- Sinks a touch screen into the front face of an outdoor parcel terminal, out of rain and glare, and carries it.
- Datum: inside of the terminal's aluminium front sheet, and the lower edge of its window, 396 wide and 347 high.
- Separate aluminium cheeks close both sides.
- Screen: picture 328 × 260, case 356 × 294 and 34 deep, mass 3 kg with the computer, 150 wide, 84 high and 28 thick, on the middle of its back. M4 fixings from its middle: ±187 across with ±110 up, and ±80 across with ±155 up.
- A 3 mm foam ring seals the screen from behind. Nothing may show or be undone from outside.
- Standing users want it leaning back 15 to 20°.
- All of it, screen and computer included, stays within 150 behind the datum.
- People press and thump it. 150 a year.

One fold makes both surfaces that the recess needs: a level roof over the screen and a sloping panel to hold it. The sheet is 5052-H32, 1.5 mm, laser cut, so that it welds to the aluminium front and cheeks and is painted with them.

I lean the panel back 17°. Over the 347 mm window that puts the roof 106 mm deep, and the top of the screen's back ends about 127 mm in. The computer sits lower and ends about 123 mm in, so both stay within the 150. The fold is 107°, at the top rear edge.

The slope is 363 mm long. The opening in it is 340 × 272 mm, 6 mm clear of the picture all round, and its middle lies 166 mm up. That leaves 30 mm of sheet below, 28 at the sides and 61 above, enough for the foam and all eight fixings.

The fixing holes are 4 mm, for self-clinching studs that point backwards. Their heads lie flush in front, so nobody outside can undo the screen.

The model, in FreeCAD:

```python
"""Screen hood. x runs to the user's right from the window's middle, y inward, z up.
The inside of the front sheet lies at y = -418.5, and the window's lower edge at z = 930."""

import math
import FreeCAD as App
import Part
from FreeCAD import Vector

SIDES = (1, -1)  # right, left
TERMINAL_T = 1.5
TERMINAL_Y = (-420, -266)
RECESS_HALF, RECESS_Z, SCREEN_LEAN = 198, (930, 1277), 17
SCREEN = (340, 272)
SCREEN_UP = 166
SCREEN_STUDS = [(a * x, b * v) for x, v in ((187, 110), (80, 155)) for a in SIDES for b in SIDES]


def tan(degrees):
    return math.tan(math.radians(degrees))


def bent(start, corner, end, out_a, out_b, t):
    """The section of a sheet t thick, bent at corner with inside radius t.
    It lies on the out_a side of the first leg and the out_b side of the second."""
    centre = corner - (out_a + out_b) * (t / (1 + out_a.dot(out_b)))
    middle = (out_a + out_b).normalize()
    inner = [centre + n * t for n in (out_a, middle, out_b)]
    outer = [centre + n * (2 * t) for n in (out_b, middle, out_a)]
    start_out, end_out = start + out_a * t, end + out_b * t
    return Part.Face(Part.Wire([
        Part.LineSegment(start, inner[0]).toShape(),
        Part.Arc(*inner).toShape(),
        Part.LineSegment(inner[2], end).toShape(),
        Part.LineSegment(end, end_out).toShape(),
        Part.LineSegment(end_out, outer[0]).toShape(),
        Part.Arc(*outer).toShape(),
        Part.LineSegment(outer[2], start_out).toShape(),
        Part.LineSegment(start_out, start).toShape(),
    ]))


TERMINAL_IN = TERMINAL_Y[0] + TERMINAL_T
RECESS_BACK = TERMINAL_IN + (RECESS_Z[1] - RECESS_Z[0]) * tan(SCREEN_LEAN)
SCREEN_PLACE = App.Placement(
    Vector(0, TERMINAL_IN, RECESS_Z[0]), App.Rotation(Vector(1, 0, 0), 90 - SCREEN_LEAN)
) * App.Placement(Vector(0, SCREEN_UP, 0), App.Rotation())  # z looks at the user
STUD_HOLE = 4

section = bent(
    Vector(-RECESS_HALF, TERMINAL_IN, RECESS_Z[1]),
    Vector(-RECESS_HALF, RECESS_BACK, RECESS_Z[1]),
    Vector(-RECESS_HALF, TERMINAL_IN, RECESS_Z[0]),
    Vector(0, 0, 1),
    SCREEN_PLACE.Rotation.multVec(Vector(0, 0, -1)),
    TERMINAL_T,
)
hood = section.extrude(Vector(2 * RECESS_HALF, 0, 0))

# Screen opening and stud holes, drawn flat and then leaned with the screen
opening = Part.makeBox(SCREEN[0], SCREEN[1], 10, Vector(-SCREEN[0] / 2, -SCREEN[1] / 2, -5))
opening = opening.makeFillet(2, [e for e in opening.Edges if e.BoundBox.ZLength > 9])
holes = [Part.makeCylinder(STUD_HOLE / 2, 10, Vector(x, v, -5)) for x, v in SCREEN_STUDS]
hood = hood.cut([tool.transformed(SCREEN_PLACE.toMatrix()) for tool in [opening] + holes])

result = hood
Part.show(result)
```
